- Swinging carrying handle on the ridge of a hip-roofed box lid; 200 a year.
- Datum: swing axis, midway between the two eyes.
- Eyes: centred 27 mm either side, 8.8 mm wide, 10 mm across, bore 5.7 mm.
- The eyes slip on from the middle, over the handle's inward-pointing ends. An end cap is then soldered on each; its socket is 5.5 mm across and 2.5 mm deep, with the mouth 22.2 mm from the datum.
- The ridge lies 5 mm below the axis and falls away at 45° on both sides. The handle rests on either slope.
- Three fingers must fit: 55 mm wide, 30 mm high above the eyes.
- Load: 200 N upward, at worst all in mid-grip.

Strength in mid-grip comes first. The section is 7 mm deep in the plane of the pull and 5.5 mm thick, with 2 mm chamfers that spare the fingers. It gives 100 N × 27 mm / 26 mm³ = 104 MPa. This is near the limit of cast brass and needs a pull test; a hand spreads the load and lowers it.

The grip's centre line is 42 mm from the axis, which leaves 33 mm above the eyes. The arms lean outward and are 65 mm apart at their narrowest.

At the foot of each arm the bar turns inward to a shoulder 31.8 mm from the middle, 0.4 mm outside the eye. From there a round 5.3 mm journal runs through the eye and fills the cap's socket.

Bending bar would not give the facets and journals together, so the bail is lost-wax cast in CC754S and polished.

The part in FreeCAD (millimetres):

```python
"""Bail."""

import math

import FreeCAD as App
import Part
from FreeCAD import Vector

END_PLAY = 0.2
EYE_X = 27
EYE_W = 8.8
BAIL_D, BAIL_END, BAIL_X, BAIL_TIGHT = 5.5, 19.7, 36, 4
BAIL_W, BAIL_FACET, JOURNAL_D = 7, 2, 5.3
BAIL_REACH, GRIP_X, BAIL_WIDE = 42, 40, 12

shoulder = EYE_X + EYE_W / 2 + 2 * END_PLAY

# The legs lean outwards; each bend starts and ends one tangent length from its corner
lean = math.atan2(GRIP_X - BAIL_X, BAIL_REACH)
tight_turn = math.pi / 2 - lean
wide_turn = math.pi / 2 + lean
tight = BAIL_TIGHT * math.tan(tight_turn / 2)
wide = BAIL_WIDE * math.tan(wide_turn / 2)

# Half of the bail, from the shoulder to the middle of the grip
p1 = Vector(shoulder, 0, 0)
p2 = Vector(BAIL_X - tight, 0, 0)
p3 = Vector(BAIL_X + tight * math.sin(lean), tight * math.cos(lean), 0)
p4 = Vector(GRIP_X - wide * math.sin(lean), BAIL_REACH - wide * math.cos(lean), 0)
p5 = Vector(GRIP_X - wide, BAIL_REACH, 0)
p6 = Vector(0, BAIL_REACH, 0)
tight_mid = p2 + Vector(
    BAIL_TIGHT * math.sin(tight_turn / 2),
    BAIL_TIGHT * (1 - math.cos(tight_turn / 2)),
    0,
)
wide_mid = p5 + Vector(
    BAIL_WIDE * math.sin(wide_turn / 2),
    -BAIL_WIDE * (1 - math.cos(wide_turn / 2)),
    0,
)
path = Part.Wire(
    [
        Part.LineSegment(p1, p2).toShape(),
        Part.Arc(p2, tight_mid, p3).toShape(),
        Part.LineSegment(p3, p4).toShape(),
        Part.Arc(p4, wide_mid, p5).toShape(),
        Part.LineSegment(p5, p6).toShape(),
    ]
)

y, z = BAIL_W / 2, BAIL_D / 2
corners = [
    (y, z - BAIL_FACET),
    (y - BAIL_FACET, z),
    (-y + BAIL_FACET, z),
    (-y, z - BAIL_FACET),
    (-y, -z + BAIL_FACET),
    (-y + BAIL_FACET, -z),
    (y - BAIL_FACET, -z),
    (y, -z + BAIL_FACET),
]
section = Part.makePolygon([Vector(shoulder, a, b) for a, b in corners + corners[:1]])
half = path.makePipeShell([section], True, False)

journal = Part.makeCylinder(
    JOURNAL_D / 2, shoulder - BAIL_END, Vector(BAIL_END, 0, 0), Vector(1, 0, 0)
)

half = half.fuse(journal)
bail = half.fuse(half.mirror(Vector(0, 0, 0), Vector(1, 0, 0))).removeSplitter()

result = bail
Part.show(result)
```
